Six screws hold the deck of a thermal cycler from above, each at the bottom of a round well, and a plug must close every well so that a spilt plate of 20 ml can't reach the electronics below. The well is 9.0 mm across at the deck's surface, narrows by 0.6 degrees a side and is 14.5 mm deep, with a screw head standing 2.4 mm up from its floor; nothing may project above the deck, which is wiped with 70% ethanol and lies beside a block that runs at up to 100 °C. At 4,000 machines a year this makes 24,000 plugs.

A plug that seals without glue has to be larger than its well and soft enough to go in by thumb. I mould it in silicone, which stands both the ethanol and the warmth of the block.

It is 6 mm long and tapers by the same 0.6 degrees as the well, from 9.5 mm at the top to 9.4 mm at the foot. Pushed in flush, it is therefore about 0.5 mm too large in diameter over nearly its whole length, and seals along that instead of on one line. Its foot stays 6 mm above the screw head, so the head can't hold it proud of the deck.

Rubber hardly changes its volume, and a solid plug could only give lengthways. A blind hollow, 4 mm deep and 5.5 mm wide at its end, lets the skirt give inward. The top stays closed, 2 mm thick. A 0.5 mm chamfer at the foot leads it into the well.

The part in CadQuery (millimetres):

```python
"""Deck plug. Seals a screw's well in the deck."""

import math
import cadquery as cq

PLUG_D = 9
PLUG_H = 6


def tan(degrees):
    return math.tan(math.radians(degrees))


def peg(at, d, z0, z1, angle=0.6):
    """A boss or a core pin, d across at its free end z0, that widens toward z1."""
    h = abs(z1 - z0)
    return cq.Workplane(
        obj=cq.Solid.makeCone(
            d / 2,
            d / 2 + h * tan(angle),
            h,
            pnt=cq.Vector(at[0], at[1], z0),
            dir=cq.Vector(0, 0, z1 - z0),
        )
    )


result = (
    peg((0, 0), PLUG_D + 0.4, -PLUG_H, 0, 0.6)
    .faces("<Z")
    .edges()
    .chamfer(0.5)
    .cut(peg((0, 0), PLUG_D - 3.5, -2, -PLUG_H, 2))
)
```
